- A water jet's pipe runs forward along the axis of a fan barrel. This part takes the jet's recoil off the pipe: 2.6 kN to the rear, at 16 bar.
- Datum: the fan's axis, at the middle of the bolt pairs below; x forward.
- Pipe: stainless, 60 mm outside. It is straight only ahead of x 60; behind that it bends down.
- Anchors: a lug on each side of the barrel, top face 30 mm above the axis, with two M10 threads at x ±25, 395 mm from the axis. The barrel, 914 mm inside with a 3 mm wall, ends at x 50, so they can't move forward.
- Air at about 20 m/s passes from the rear; block as little of it as possible.
- Constantly wet. 30 a year.

The pipe can be held only ahead of its bend, but the anchors lie behind it. So the stay is a flat plate with two arms swept back: its middle sits on the pipe from x 62 to 162, and the arms reach the lugs on either side.

The lugs' faces are level with the top of the pipe, so one flat plate rests on all three. It lies edge-on and shows the air only its 8 mm thickness. The recoil acts in its plane, where it is stiff. The barrel's thin wall holds the lugs by shear alone, so each arm carries 1.3 kN over the 457 mm to the wall, and the 100 mm wide middle bends with 1,300 × 457 / (8 × 100² / 6) = 45 MPa.

It is laser-cut from 304, which welds to the pipe and needs no paint. The bolt holes are 11 mm. I bolt the stay down first and weld it to the pipe afterwards, so that bolting doesn't strain the weld.

The part in CadQuery (millimetres):

```python
"""Jet stay. Lies edge-on in the air stream. It takes the jet's 2600 N off the pipe at 45 MPa, and hands them to the barrel's two sides as shear.
Here x runs to the rear, from a point on the fan's axis 400 behind the brief's datum; z = 0 is the plate's underside, 30 above the axis."""

import cadquery as cq

CLEAR = {3: 3.2, 5: 5.5, 6: 6.6, 8: 9, 10: 11, 12: 13.5, 16: 17.5}
STAY_T, JET_STAY = 8, [(-562, 40, 60), (-445, 420, 10), (-350, 420, 10), (-462, 40, 60)]  # one half, as (x, y, corner radius)
STAY_BOLTS = [(x, 395) for x in (-425, -375)]

outline = JET_STAY + [(x, -y, r) for x, y, r in JET_STAY[::-1]]

stay = cq.Workplane("XY").polyline([(x, y) for x, y, r in outline]).close().extrude(STAY_T)
for x, y, r in outline:
    stay = stay.edges(cq.selectors.NearestToPointSelector((x, y, STAY_T / 2))).fillet(r)

result = (
    stay.faces(">Z")
    .workplane(origin=(0, 0, 0))
    .pushPoints([(x, s * y) for x, y in STAY_BOLTS for s in (-1, 1)])
    .hole(CLEAR[10])
)
```
